The sample unit needs a plate to close its back. Take y across from the centre and z up from the unit's underside.

The opening is 238 wide and 95 high with 9 mm corners, centred at z 50.5. Behind the plate are chassis flanges with M3 nuts at y ±108, z 28 and 78; they cover everything beyond y ±101.5.

Two plastic connector cups come through from inside, centred at y -80 and 55, z 49.5. Their rims are 25.6 wide and 78.1 high with 4 mm corners, and stand 2 mm proud of the ears that bear on the plate's back. Each cup takes 2.9 mm screws from outside, 17.5 mm to either side of its centre. Plugging in a cable pushes on a cup with up to 50 N.

The plate needs its own M4 earth stud; the lead comes up at y 104. 1,000 a year.

A flat plate of 5052-H32 aluminium does this, laser-cut, tumbled and powder coated with the earth point masked. No tool is needed at this volume. It is 2 mm thick, so the cups' rims finish flush with its face.

At 237 x 94 mm with 9 mm corners it has 0.5 mm of room all round. The two cut-outs are 26.2 x 78.7 mm, 0.3 mm clear of the rims on every side. They leave 6.6 mm of plate below and 8.6 mm above; these strips are the plate's weakest places, and they carry the push on a cup, since the plate between the cut-outs is held only by them. The worst case is 50 N on the cup at y 55, 25 N at each screw. With the plate taken as a beam resting on the flanges' edges at y ±101.5, the nearer edge bears 38.5 N, and the moment at the strips' inner ends is 38.5 x 59.6 - 25 x 30.6 = 1,530 N mm. The two strips together are 15.3 mm wide and 2 mm thick, a section modulus of 10.2 mm³, so they see 150 MPa. 5052-H32 yields at about 193 MPa: they hold, but without much to spare.

All eight screw holes are 3.4 mm: four for the M3 panel screws and four for the cups. The earth stud's 4 mm hole is at y 94, z 53, between the nearer cup's ear and the chassis flange, on the side where the lead arrives.

CAD program (FreeCAD, mm):

```python
"""X rear panel, drawn lying flat.

x is across the unit (the brief's y), y is up from its underside (the brief's z),
and z runs into the unit from the plate's outer face.
"""

from math import radians, tan

import FreeCAD as App
import Part
from FreeCAD import Vector

HEIGHT = 101
WALL = 3
EDGE_R = 12
DRAFT = 1  # the connector cups' walls lean by this
LEAN = tan(radians(DRAFT))
SHEET = 2
FLANGE_Y = 108
PANEL_SCREWS = [(y, z) for y in (-FLANGE_Y, FLANGE_Y) for z in (28, 78)]
PANEL_W, PANEL_H = 237, 94
M3_CLEAR = 3.4
LINK_Y, OUTLET_Y, LINK_Z = -80, 55, 49.5  # the X unit's second socket takes the next module
BAY = (21, 73.5)
BAY_DEEP = 20
BAY_T = 2
BAY_SCREW = 17.5
BAY_RIM = [size + 2 * (BAY_T + (BAY_DEEP - SHEET) * LEAN) for size in BAY]
BAY_SCREWS = [(-BAY_SCREW, 0), (BAY_SCREW, 0)]
PANEL_BOND = (94, 53)


def rounded_plate(x, y, width, height, radius, thick):
    """A plate centred on (x, y), with its upright edges rounded."""
    box = Part.makeBox(width, height, thick, Vector(x - width / 2, y - height / 2, 0))
    upright = [e for e in box.Edges if e.BoundBox.ZLength > thick / 2]
    return box.makeFillet(radius, upright)


def holes(plate, d, places, thick):
    drills = [Part.makeCylinder(d / 2, thick + 2, Vector(x, y, -1)) for x, y in places]
    return plate.cut(drills)


def panel(thick, d):
    """A plate that closes the end of a unit."""
    plate = rounded_plate(0, HEIGHT / 2, PANEL_W, PANEL_H, EDGE_R - WALL, thick)
    return holes(plate, d, PANEL_SCREWS, thick)


def rear_panel(*bays):
    plate = panel(SHEET, M3_CLEAR)
    for y in bays:
        opening = rounded_plate(
            y, LINK_Z, BAY_RIM[0] + 0.6, BAY_RIM[1] + 0.6, 2 * BAY_T + 0.3, SHEET + 2
        )
        plate = plate.cut(opening.translated(Vector(0, 0, -1)))
        screws = [(y + dy, LINK_Z + dz) for dy, dz in BAY_SCREWS]
        plate = holes(plate, M3_CLEAR, screws, SHEET)
    return holes(plate, 4, [PANEL_BOND], SHEET)


result = rear_panel(LINK_Y, OUTLET_Y)
Part.show(result)
```
